Four of these are needed per truck, 4,000 a year. Two stand side by side, 80 apart, as the flanks of one leg of a pallet stacker; the leg's wheels run between them.

Positions: x rearward from the chassis front, z from the floor.

- A filler bar, 80 wide, lies between the pair from x = -528 to 100 and z = 22 to 72.
- The wheel rocker hangs on a 20 mm pin at x = -628, z = 45, which must not turn. A 10 mm dowel 26 behind it limits the rocking.
- Load at the pin: up to 8 kN upward per leg.
- A 20 mm cross plate stands at x = 0 to 20, above z = 72. The deck's underside is at z = 120, from x = 0.
- Each leg carries a scanner on its outer side, on two M5 screws at x = 64 and 88, z = 47.
- Room ahead of the chassis: x = -750 at most, z = 20 to 80.

The plate is a long, low beam with 4 kN at its pin. Ahead of the filler bar it works alone: 4,000 x 100 / (20 x 50²/6) = 48 MPa. At the chassis front the whole leg, 120 x 50, sees 8,000 x 628 / 50,000 = 100 MPa. S355, 20 thick, covers both, and laser cutting gives the outline in one pass.

Behind the cross plate the profile steps up from 72 to 120, so it meets the deck over 80 mm and backs the cross plate too.

The pin's hole has a lead-in at both mouths and is reamed through the welded pair, to keep the two in line. An M6 thread from the top edge takes a set screw that stops the pin turning. The dowel's hole is 0.03 under size, for a press fit.

Every plate has the two scanner holes, so one part serves all four places. The toe's corners are rounded, 14 below and 8 above.

The part in CadQuery (millimetres):

```python
"""Leg plate, drawn flat: x is the brief's x, y is the height from the floor (the brief's z), and z runs through the thickness."""

import cadquery as cq

POST_D = 100
DECK_Z, DECK_T = 135, 15
FLOOR_GAP = 22
FRONT_T, UNDER_DECK = 20, DECK_Z - DECK_T
LEG_TIP = -720
LEG_TOP = 72
LEG_T = 20
PIVOT_X = -628
PIVOT_Z = 45
ROCKER_STOP = 26
PIN_D = 20
DOWEL_D = 10
PRESS_FIT = 0.03
FLANK_X = 76
FLANK_SCREWS, FLANK_SCREW_Z = (-12, 12), (FLOOR_GAP + LEG_TOP) / 2
LEAD_IN = 0.5


def flank_screws():
    return [(FLANK_X + off, FLANK_SCREW_Z) for off in FLANK_SCREWS]


plate = (
    cq.Workplane("XY")
    .polyline([
        (LEG_TIP, FLOOR_GAP),
        (POST_D, FLOOR_GAP),
        (POST_D, UNDER_DECK),
        (FRONT_T, UNDER_DECK),
        (FRONT_T, LEG_TOP),
        (LEG_TIP, LEG_TOP),
    ])
    .close()
    .extrude(LEG_T)
)

# bores that fit, with a lead-in at both mouths
plate = (
    plate.faces(">Z").workplane(origin=(0, 0, 0))
    .pushPoints([(PIVOT_X, PIVOT_Z)]).hole(PIN_D)
    .pushPoints([(PIVOT_X + ROCKER_STOP, PIVOT_Z)]).hole(DOWEL_D - PRESS_FIT)
    .edges("%CIRCLE").chamfer(LEAD_IN)
)

# rounded leg tip
plate = plate.edges("|Z and <X").edges("<Y").fillet(14)
plate = plate.edges("|Z and <X").edges(">Y").fillet(8)

# set screw on the rocker pin
set_screw = (
    cq.Workplane("XZ", origin=(PIVOT_X, LEG_TOP, LEG_T / 2))
    .circle(6 / 2)
    .extrude(LEG_TOP - PIVOT_Z)
)
plate = plate.cut(set_screw)

# all four plates are alike; the outer ones carry the flank scanners
plate = (
    plate.faces(">Z").workplane(origin=(0, 0, 0))
    .pushPoints(flank_screws()).hole(5)
)

result = plate
```
